The rotating arm of a test stand is heavier on one side of its vertical axis, by about 0.09 kg m. Two equal weights, one on each face of the arm's 12 mm plate, correct this; a single M8 bolt, 40 mm long with a lock nut, holds both at 265 mm from the axis. A fixed frame passes 55 mm from the bolt's centre, and at least 20 mm must stay free there for fingers. The arm turns about once a second, and people may touch it. Make 200 a year.

The pair must weigh about 0.09 / 0.265 = 0.34 kg. In steel, a disc 60 mm across and 8 mm thick with an 8.4 mm hole weighs 174 g, so two give 0.35 kg and 0.092 kg m.

The finger gap allows a radius of up to 35 mm; 30 mm leaves 25 mm. Aluminium discs of the same diameter would have to be almost three times as thick and would need a longer bolt. Two 8 mm discs and the 12 mm plate make a 28 mm grip, which leaves 12 mm of the bolt for its nut.

A round disc needs no setting on its bolt and has no corner to strike a hand. It is laser-cut from S235 plate, tumbled to take off the sharp edge, and zinc plated against rust.

CAD program (build123d, mm):

```python
"""Counterweight."""

from build123d import *

CLEAR = {2: 2.4, 3: 3.4, 4: 4.5, 5: 5.5, 6: 6.6, 8: 8.4}
WEIGHT_D = 60
WEIGHT_T = 8
WEIGHT_BOLT = 8
UP = (Align.CENTER, Align.CENTER, Align.MIN)
outside = WEIGHT_D
bore = CLEAR[WEIGHT_BOLT]
length = WEIGHT_T
edge = 0

with BuildPart() as ring:
    Cylinder(outside / 2, length, align=UP)
    Cylinder(bore / 2, length, align=UP, mode=Mode.SUBTRACT)
    if edge:
        chamfer(ring.edges().filter_by(GeomType.CIRCLE), edge)

result = ring.part
```
